A robot's MIG torch needs a live part that joins the torch cable to the bent neck and passes on 350 A, gas and wire. From the front face of an insulator with a 28 mm bore, on which it is mounted by three M4 screws in 6.5 mm ceramic bushes and a 4 mm pin midway between two of them, all on 44 mm, the cable's plug comes from behind with an M22 × 1.5 female thread and a gas face at −33 mm; in front, the neck is a copper tube of 15.875 mm with a 9 mm bore, to be found again at the same angle after a change. An insulating cover of 54.3 mm bore, narrowing to 42, reaches to 61 mm, is held by an M24 × 1 nut and has openings in its sides for the keys to the neck's screws; a push of 100 N at the wire twists the neck with 7.5 N m, and 3,000 are made a year.

It must conduct, take fine threads and hold a tube firmly. Free-cutting brass does all three, and nearly everything is round, so it is turned from bar.

The rear has the M22 thread and a 28 mm spigot; a flange 54 mm across and 6 mm thick takes screws and pin. Ahead of it the body is thinned to 28 mm for 10 mm, for the screw heads, and is then 34 mm. The nose has the M24 × 1 thread.

The neck goes 48 mm deep into a 15.92 mm bore and stands on its floor. A slit and a cross cut free one side of the bore as two jaws, and two M5 screws draw them together. At 4 kN each they hold about 25 N m, against 7.5. An M6 thread in the side takes a cone-point screw, which finds a dimple in the neck and so its angle.

A 9 mm hole carries wire and gas, with a recess for an O-ring at each end. The thinnest current path, at the tail thread's relief, has 240 mm²: 1.5 A/mm².

CAD program (CadQuery, mm):

```python
"""Neck holder. Its axis is z, with the neck toward +z; the insulator's front face, from which the brief measures, lies at z = 204."""

import math
import cadquery as cq

LEAD = 0.5
SLIP = 0.04
CLEAR = {3: 3.4, 4: 4.5, 5: 5.5, 6: 6.6, 8: 9, 10: 11}
CERAMIC_PIN = (4, 24)
HOLDER_END = 265
NECK_START = 225
HOLDER_START = 171
HOLDER_FLANGE = 210
HOLDER_NOSE = 273
HOLDER_SPIGOT = 28
HOLDER_RIM = 54
HOLDER_BODY = 34
NUT_THREAD = 24
TAIL_THREAD = 22
TAIL_END = 184
HOLDER_SEAT = 204
HOLDER_BUSH = 6.5
HOLDER_PIN = (11 * math.cos(math.radians(60)) * 2, 11 * math.sin(math.radians(60)) * 2)
NECK_SCREW_AT = 231
NECK_SEAT, SLIT, CROSS_CUT, PINCH_SEAT, PINCH_HOLES = 15.92, 1.5, 237, 7, [(-12, 245), (-12, 256)]
SLIT_RADIUS = 25
SLIT_PATH = [(-32, level) for level in (CROSS_CUT + SLIT, HOLDER_NOSE + SLIT_RADIUS)]  # the slit runs out with its saw's radius
GAS_WAY = 9
GAS_RING_RECESS = 13.5
GAS_RING_ROOM = 1.2

# The turned profile, as (diameter, level) points
spigot = HOLDER_SPIGOT - SLIP
shoulder = HOLDER_END - 1.5
outside = [
    (TAIL_THREAD - 2 * LEAD, HOLDER_START),
    (TAIL_THREAD, HOLDER_START + LEAD),
    (TAIL_THREAD, TAIL_END - 3),
    (19.7, TAIL_END - 3),
    (19.7, TAIL_END),
    (spigot - 2 * LEAD, TAIL_END),
    (spigot, TAIL_END + LEAD),
    (spigot, HOLDER_SEAT),
    (HOLDER_RIM - 2 * LEAD, HOLDER_SEAT),
    (HOLDER_RIM, HOLDER_SEAT + LEAD),
    (HOLDER_RIM, HOLDER_FLANGE - LEAD),
    (HOLDER_RIM - 2 * LEAD, HOLDER_FLANGE),
    (HOLDER_SPIGOT, HOLDER_FLANGE),
    (HOLDER_SPIGOT, HOLDER_FLANGE + 10),
    (HOLDER_BODY, HOLDER_FLANGE + 10),
    (HOLDER_BODY, shoulder - LEAD),
    (HOLDER_BODY - 2 * LEAD, shoulder),
    (22.5, shoulder),
    (22.5, HOLDER_END + 1.5),
    (NUT_THREAD, HOLDER_END + 1.5),
    (NUT_THREAD, HOLDER_NOSE - LEAD),
    (NUT_THREAD - 2 * LEAD, HOLDER_NOSE),
]
inside = [
    (NECK_SEAT + 0.6, HOLDER_NOSE),
    (NECK_SEAT, HOLDER_NOSE - 0.3),
    (NECK_SEAT, NECK_START),
    (GAS_RING_RECESS, NECK_START),
    (GAS_RING_RECESS, NECK_START - GAS_RING_ROOM),
    (GAS_WAY, NECK_START - GAS_RING_ROOM),
    (GAS_WAY, HOLDER_START + GAS_RING_ROOM),
    (GAS_RING_RECESS, HOLDER_START + GAS_RING_ROOM),
    (GAS_RING_RECESS, HOLDER_START),
]
holder = (
    cq.Workplane("XZ")
    .polyline([(d / 2, level) for d, level in outside + inside])
    .close()
    .revolve(360, (0, 0, 0), (0, 1, 0))
)

# Bush holes and pin hole through the flange
flange = cq.Workplane("XY", origin=(0, 0, HOLDER_SEAT))
bush_holes = (
    flange.polarArray(22, 0, 360, 3)
    .circle((HOLDER_BUSH + 0.1) / 2)
    .extrude(HOLDER_FLANGE + 0.5 - HOLDER_SEAT)
)
pin_hole = (
    flange.pushPoints([HOLDER_PIN])
    .circle(CERAMIC_PIN[0] / 2)
    .extrude(HOLDER_FLANGE + 2 - HOLDER_SEAT)
)
holder = holder.cut(bush_holes).cut(pin_hole)

# Pinch screws: head seats, clearance and M5 threads
middle = cq.Workplane("YZ")
pinch_seats = (
    cq.Workplane("YZ", origin=(PINCH_SEAT, 0, 0))
    .pushPoints(PINCH_HOLES)
    .circle(9 / 2)
    .extrude(HOLDER_BODY / 2 - PINCH_SEAT)
)
pinch_clearance = middle.pushPoints(PINCH_HOLES).circle(CLEAR[5] / 2).extrude(PINCH_SEAT)
pinch_threads = middle.pushPoints(PINCH_HOLES).circle(5 / 2).extrude(-HOLDER_BODY / 2)
holder = holder.cut(pinch_seats).cut(pinch_clearance).cut(pinch_threads)

# M6 neck screw, from -x into the neck's seat
neck_screw = middle.pushPoints([(0, NECK_SCREW_AT)]).circle(6 / 2).extrude(-HOLDER_BODY / 2)
holder = holder.cut(neck_screw)

# Cross cut and slit
cross_cut = cq.Workplane("XY", origin=(0, -HOLDER_BODY / 2, CROSS_CUT)).box(
    2 * HOLDER_BODY, HOLDER_BODY, SLIT, centered=(True, True, False)
)
(slit_y, slit_start), (_, slit_end) = SLIT_PATH
slit = (
    cq.Workplane("YZ")
    .center(slit_y, (slit_start + slit_end) / 2)
    .slot2D(slit_end - slit_start + 2 * SLIT_RADIUS, 2 * SLIT_RADIUS, 90)
    .extrude(SLIT / 2, both=True)
)
holder = holder.cut(cross_cut).cut(slit)

result = holder
```
